Please design the front board of a small chest's base. The datum is the middle of its bottom edge, on the outer face.

It stands between two end boards whose inner faces are 73 mm to either side. Each end board has a slot 3.5 mm deep, lying 3.9 to 7.1 mm behind the datum face. The slot is open at the bottom and has a round top that ends at 44.2 mm. The rim is at 49 mm, where the lid closes, and a plywood floor is glued on below.

A metal catch is fixed to the outer face by two 2 mm wood screws, 10 mm either side of the middle and 44.8 mm up. They go 4.8 mm into the wood and must not show inside. When someone lifts the full chest by its lid, the catch pulls up with 20 N.

The chest is kept indoors at 35 to 65% humidity. Routers cut from above only. Quantity: 50,000 a year.

I choose 7 mm pine with lengthwise grain, which keeps the 146 mm between the end boards steady as the humidity changes.

Each end has a stub tenon 3 mm thick and 3 mm long. It fits the slot with 0.1 mm a side and 0.5 mm at the end for glue. The tenon is flush with the inner face, so the board lies on that face and the router cuts both shoulders from above. It stops at 41 mm, and the 1.6 mm radius that the cutter leaves at its root still fits the straight part of the slot.

The screws get pilot holes 1.3 mm wide and 5 mm deep, which leave 2 mm of wood behind them. Under 20 N, each screw presses on the pine with 10 / (2 × 4.8) = 1.0 MPa, which is little for pine.

The model, in OpenSCAD:

```openscad
// Front wall. Lies on its inner face, with y toward the rim. The origin is the middle of that face's bottom edge, 7 mm behind the brief's datum.

$fn = 96;

LENGTH = 160;
RIM = 52;
WALL = 7;
FLOOR = 3;
INSIDE = LENGTH - 2 * WALL;
WALL_H = RIM - FLOOR;
TENON = 3;
TENON_L = 3;
TENON_ROOT = 1.6;
WALL_TENON = [0, WALL_H - 8];
PILOT_D = 1.3;
PILOT_DEPTH = 5;
PLATE_HOLE_X = 10;
CATCH_HOLE_Y = 4.2;
PLATE_HOLES = [-PLATE_HOLE_X, PLATE_HOLE_X];
FRONT_WALL_PILOTS = [for (x = PLATE_HOLES) [x, WALL_H - CATCH_HOLE_Y]];
eps = 0.01;

// The inside corners between tenons and shoulders, which the cutter leaves round.
module tenon_roots() {
    for (side = [0, 1])
        mirror([side, 0])
            translate([INSIDE / 2, WALL_TENON[1]])
                difference() {
                    translate([-eps, -eps])
                        square(TENON_ROOT + eps);
                    translate([TENON_ROOT, TENON_ROOT])
                        circle(r = TENON_ROOT);
                }
}

module wall() {
    translate([-INSIDE / 2, 0, 0])
        cube([INSIDE, WALL_H, WALL]);
    linear_extrude(height = TENON) {
        translate([-INSIDE / 2 - TENON_L, WALL_TENON[0]])
            square([INSIDE + 2 * TENON_L, WALL_TENON[1] - WALL_TENON[0]]);
        tenon_roots();
    }
}

difference() {
    wall();
    for (p = FRONT_WALL_PILOTS)
        translate([p[0], p[1], WALL - PILOT_DEPTH])
            cylinder(d = PILOT_D, h = PILOT_DEPTH + eps);
}
```
